Inside a hoist's lever, this pawl pushes a slotted gear one way for lifting and the other way for lowering, and leaves it free in neutral. It is turned by a hexagon shaft, 13 mm across flats, 74.5 mm from the gear's axis and by about 35 degrees to each side; the gear has 16 slots, 11.5 mm wide, from 43.5 to 48 mm radius, and is 12 mm thick. Between the lever's walls there are 22.5 mm along the shaft, with the gear's middle 10.5 mm from the rear one, and 40 mm of radius round it. On the side away from the gear, a sprung plunger with a flat cone, 17.5 mm across and 2.9 mm high, pushes toward the shaft with about 33 N; its tip can stand 15 to 20 mm from the axis. The thrust is 4.7 kN at proof load; 6,000 a year.

Two mirrored tips serve the two directions. Each lies 38 mm from the shaft and 60 degrees off the line to the gear. Turned by 34 degrees, one tip reaches the bottom of a slot and pushes along its own arm, so the thrust runs mostly as compression into the hub. In neutral the pawl stands about 13 mm clear of the gear.

The back edge does the indexing. A notch on the centre line takes the plunger's cone for neutral. The corners beside it, 10 degrees to each side, tip over the cone, and the plunger then presses the chosen tip into the gear. On the return stroke the tip can ride out over the teeth.

The arms are 10 mm thick. The hub is 21.5 mm long, which spreads the load on the hexagon and leaves 0.5 mm at each wall. The outline changes thickness and needs strength, so it is investment cast in 42CrMo4, broached and hardened.

The model, in OpenSCAD:

```openscad
// Change pawl. Two tips toward the gear; behind, a notch for neutral between two corners that the plunger's cone tips over.
// z is the hexagon shaft's axis, and the gear lies toward -x. Heights count from the plane of the hoist's chain, 63.5 mm behind the inner face of the lever's rear wall.

$fn = 96;

SHEET = 2.5;
LEVER_Z = 87;
BACK_Z = 61;
MID_Z = (LEVER_Z + BACK_Z) / 2;
SELECTOR_HEX = 13;
EMBOSS_H = 1.5;
TIP_R = 38;
TIP_AT = 60;
DETENT_R = 20;
DETENT_AT = 10;

PAWL_HUB = [BACK_Z + SHEET + 0.5, LEVER_Z + EMBOSS_H - SHEET - 0.5];
PAWL_T = 10;
ARC_STEPS = 16;
eps = 0.01;

function polar(r, degrees) = [r * cos(degrees), r * sin(degrees)];

function unit(v) = v / norm(v);

// Corners on one side of the x axis, and their mirror images.
function both(half) = concat(
    half,
    [for (i = [len(half) - 1 : -1 : 0]) if (half[i][1] != 0) [half[i][0], -half[i][1], half[i][2]]]
);

// The arc of radius r that rounds the corner "at" between its neighbours.
function corner_arc(before, at, after, r) =
    let (
        a = unit(before - at),
        b = unit(after - at),
        half = acos(a * b) / 2,
        inward = unit(a + b),
        centre = at + inward * r / sin(half),
        middle = atan2(-inward[1], -inward[0]),
        turn = cross(a, b) < 0 ? 1 : -1
    )
    [for (i = [0 : ARC_STEPS]) centre + polar(r, middle + turn * (90 - half) * (2 * i / ARC_STEPS - 1))];

// A polygon of corners [x, y, radius].
module outline(corners) {
    n = len(corners);
    points = [for (c = corners) [c[0], c[1]]];
    polygon([
        for (i = [0 : n - 1])
            each corner_arc(points[(i + n - 1) % n], points[i], points[(i + 1) % n], corners[i][2])
    ]);
}

tip = polar(TIP_R + 0.8, 180 - TIP_AT);
corner = [DETENT_R, DETENT_R * tan(DETENT_AT), 1];

difference() {
    union() {
        translate([0, 0, MID_Z - PAWL_T / 2])
            linear_extrude(PAWL_T)
                outline(both([
                    [-13, 0, 20],
                    [-12, 18, 20],
                    [tip[0], tip[1], 0.8],
                    [-9, 30, 2],
                    [4, 17, 10],
                    [9, 8.5, 4],
                    corner,
                    [DETENT_R - 2.4, 0, 1]
                ]));
        translate([0, 0, PAWL_HUB[0]])
            cylinder(r = 11, h = PAWL_HUB[1] - PAWL_HUB[0]);
    }
    translate([0, 0, PAWL_HUB[0] - eps])
        cylinder(r = (SELECTOR_HEX / 2 + 0.08) / cos(30), h = PAWL_HUB[1] - PAWL_HUB[0] + 2 * eps, $fn = 6);
}
```
